We need the shaft that joins a gear wheel to a propeller in a toy quadcopter, 400,000 a year. Heights are from the outer face of the lower bush's flange, with the shaft midway in its float.

- Two oiled bronze bushes, bore 3.00 mm. The upper flange's outer face is at 20.2 mm.
- The shaft goes in from below with its wheel already on. The wheel is acetal, with a 3.01 mm bore and a 3.0 mm long hub; its upper face belongs at -1.0 mm.
- Propeller hub: underside at 20.5; round bore of 3.01 mm up to 26.0; hexagon socket, 2.55 mm across flats, up to 28.4; then a 2.5 mm hole through a 1.0 mm web.
- An M1.6 x 3 screw with a 3.2 mm head holds the propeller, and must not crush its plastic.
- End float is 0.6 mm in total. Lift acts upward, 0.44 N.
- Torque peaks at 19 mN m.
- A cover lies at -5.3 mm.

Torque hardly loads the shaft, even at the hexagon, where the 1.6 mm thread hollows it: about 16 x 19 / (π x 2.5³ x 0.83) = 7.5 MPa. The work is in the steps, so I head them from soft steel wire and then grind the 2.96 mm journal and plate it.

A collar, 4.6 mm across and 0.7 mm thick, does two jobs. Its underside stops the wheel at the right height, and its top takes the lift against the lower bush, 0.3 mm away at mid-float. Below it, 3.2 mm of knurl at 3.1 mm bites into the wheel's bore; the end is chamfered to start it.

At the top, a hexagon 2.5 mm across flats drives the propeller, while the journal below centres it. A 2.4 mm neck, 1.0 mm long, passes the hub's web. The screw tightens on the neck's end, steel on steel, so the web is held but not squeezed. The thread is 4 mm deep. The whole shaft is 33.6 mm long.

The model, in build123d:

```python
"""Rotor shaft. Knurled into the gear up to a collar. The propeller is centred on the journal and driven by a hexagon; its screw tightens on the end of the neck, steel on steel.
The solid stands on z = 0, its lower end, which is 4.2 below the brief's datum. The heights among the constants count from the seam between the toy's shells, 7.2 above that datum."""

import math
from build123d import *

WALL = 0.8  # of the polypropylene shells and caps
DRAFT = math.tan(math.radians(0.7))
LEAD = 0.3  # lead-in chamfers
POD_BOTTOM = -7.5
POD_FLOOR = POD_BOTTOM + WALL
GEAR_Z = -10.4
GEAR_FACE = 2.2
JOURNAL, SHAFT_Z, SHAFT_L, KNURL_D = 3, -11.4, 33.6, 3.1
SHAFT_D, SHAFT_TOP = JOURNAL - 0.04, SHAFT_Z + SHAFT_L
SHAFT_HEX = 2.5
SHAFT_HEX_L = 2.4
SHAFT_NECK = 2.4
SHAFT_NECK_L = 1
SHOULDER = SHAFT_TOP - SHAFT_NECK_L - SHAFT_HEX_L
PROP_SCREW = 1.6
TAP_DRILL = 1.25
TAP_DEPTH = 4
BUSH_FLANGE = (5.5, 0.5)
END_FLOAT = 0.6  # of a rotor, between the shaft's collar and the propeller's hub; tube, flanges, shaft and hub stray by 0.4 together
THRUST_D, THRUST_Z = 4.6, (GEAR_Z + GEAR_FACE, POD_FLOOR - BUSH_FLANGE[1] - END_FLOAT / 2)  # the collar stops the gear's press and takes the lift to the lower bush
UP = (Align.CENTER, Align.CENTER, Align.MIN)
DOWN = (Align.CENTER, Align.CENTER, Align.MAX)


def post(x, y, d, root, tip, draft=DRAFT):
    """A round boss or core pin, d across at its tip and drafted toward its root."""
    plane, high = Plane((x, y, root), x_dir=(1, 0, 0), z_dir=(0, 0, tip - root)), abs(tip - root)
    return Solid.make_cone(d / 2 + draft * high, d / 2, high, plane) if draft else Solid.make_cylinder(d / 2, high, plane)


under, over = (z - SHAFT_Z for z in THRUST_Z)
with BuildPart() as shaft:
    Cylinder(SHAFT_D / 2, SHOULDER - SHAFT_Z, align=UP)
    Cylinder(KNURL_D / 2, under, align=UP)
    chamfer(shaft.edges().sort_by(Axis.Z)[0], LEAD)
    add(post(0, 0, THRUST_D, under, over, 0))
    with BuildSketch(Plane.XY.offset(SHOULDER - SHAFT_Z)):
        RegularPolygon(SHAFT_HEX / 2, 6, major_radius=False)
    extrude(amount=SHAFT_HEX_L)
    with Locations((0, 0, SHAFT_L)):
        Cylinder(SHAFT_NECK / 2, SHAFT_NECK_L, align=DOWN)
        Hole(PROP_SCREW / 2, TAP_DEPTH)
        Hole(TAP_DRILL / 2, TAP_DEPTH + 1)

result = shaft.part
```
